This part closes the battery opening in the belly of a small pipe crawler and carries the battery. We need 200 a year. Datum: the centre of the opening, on the floor's underside.

- The opening is 88 x 73 mm with 5.5 mm corners. A 1.5 mm seal cord runs 2 mm outside its edge, in a groove 1.15 mm deep in the floor.
- The floor has M3 threads at (±50, ±21) and (±22.5, ±42.5).
- A battery strap stands on this part. Its feet bear 5 mm above the datum face, inside the opening, and need M3 threads at (±37.5, ±15) that take 4.5 mm of screw.
- The floor is 64 mm above ground, and 50 mm must stay clear. Seams of the box lie 47.5 mm to each side.
- Loads: 0.35 kg of battery and fittings at 10 g, and the crawler's 108 N if it grounds on a stone.
- Wet grit outside. It must find its place when lifted in from below.

The part needs a flat sealing face, threads above it and little depth below it. I mill it from 6061-T6 plate, from both faces, so that the thread blocks and the cover are one piece and no hole pierces the cover inside its seal.

The cover is 110 x 94 x 3 mm and leaves 61 mm over the ground. If the crawler grounds on a stone, a strip as wide as its 73 mm span sees 108 x 73 / 4 / 110 = 18 MPa. The eight screw holes are countersunk to 6.8 mm, so no heads catch on stones.

Two ledges, 12 x 72 mm and 5 mm high, carry the strap. Their threads are 5.5 mm deep and end 2.5 mm short of the outer face. The ledges stop 0.5 mm from the ends and the sides of the opening and have chamfered tops, so they lead the cover in lengthwise and crosswise before the screws start. For the strap alone 42 mm of width would do, but that would leave 15.5 mm at each side of the 73 mm opening, and the cover wouldn't find its place crosswise. The ledges' 5 mm corners pass those of the opening with the same 0.5 mm.

The model, in build123d:

```python
"""Hatch. Outer face on z = 0."""

from build123d import *

CLEAR = {2.5: 2.9, 3: 3.4, 4: 4.5, 5: 5.5, 6: 6.6}  # ISO 273 clearance holes
LEAD_IN = 0.5
FINE_BREAK = 0.3  # on the edge of the outer face, which a hand meets
HATCH_L, HATCH_W, HATCH_T, HATCH_R, HATCH_SINK_D = 110, 94, 3, 10, 6.8  # under the belly; battery, main fuse and plug come out on it
OPENING_L = 88
HATCH_SCREWS = [(s * x, t * y) for x, y in ((50, 21), (22.5, 42.5)) for s in (-1, 1) for t in (-1, 1)]
LEDGE_L, LEDGE_W, LEDGE_H, LEDGE_THREAD_L = 12, 72, 5, 5.5  # they lead the hatch into the opening, and take the strap's screws
LEDGE_X = (OPENING_L - LEDGE_L) / 2 - 0.5
STRAP_SCREW_Y = 15
STRAP_SCREWS = [(x, y) for x in (-LEDGE_X, LEDGE_X) for y in (-STRAP_SCREW_Y, STRAP_SCREW_Y)]


def hatch_outline():
    with BuildSketch() as plan:
        RectangleRounded(HATCH_L, HATCH_W, HATCH_R)
    return plan.sketch


def ledges():
    with BuildSketch() as plan:
        with GridLocations(2 * LEDGE_X, 0, 2, 1):
            RectangleRounded(LEDGE_L, LEDGE_W, 5)  # passes the opening's 5.5 corners
    return plan.sketch


with BuildPart() as hatch:
    extrude(ledges(), amount=HATCH_T + LEDGE_H)
    chamfer(hatch.edges().group_by(Axis.Z)[-1], LEAD_IN)
    extrude(hatch_outline(), amount=HATCH_T)
    chamfer(hatch.faces().sort_by(Axis.Z)[0].edges(), FINE_BREAK)
    with Locations(*[(x, y, HATCH_T + LEDGE_H) for x, y in STRAP_SCREWS]):
        Hole(1.5, LEDGE_THREAD_L)
    with Locations(*[Location((x, y, 0), (180, 0, 0)) for x, y in HATCH_SCREWS]):
        CounterSinkHole(CLEAR[3] / 2, HATCH_SINK_D / 2, counter_sink_angle=90)

result = hatch.part
```
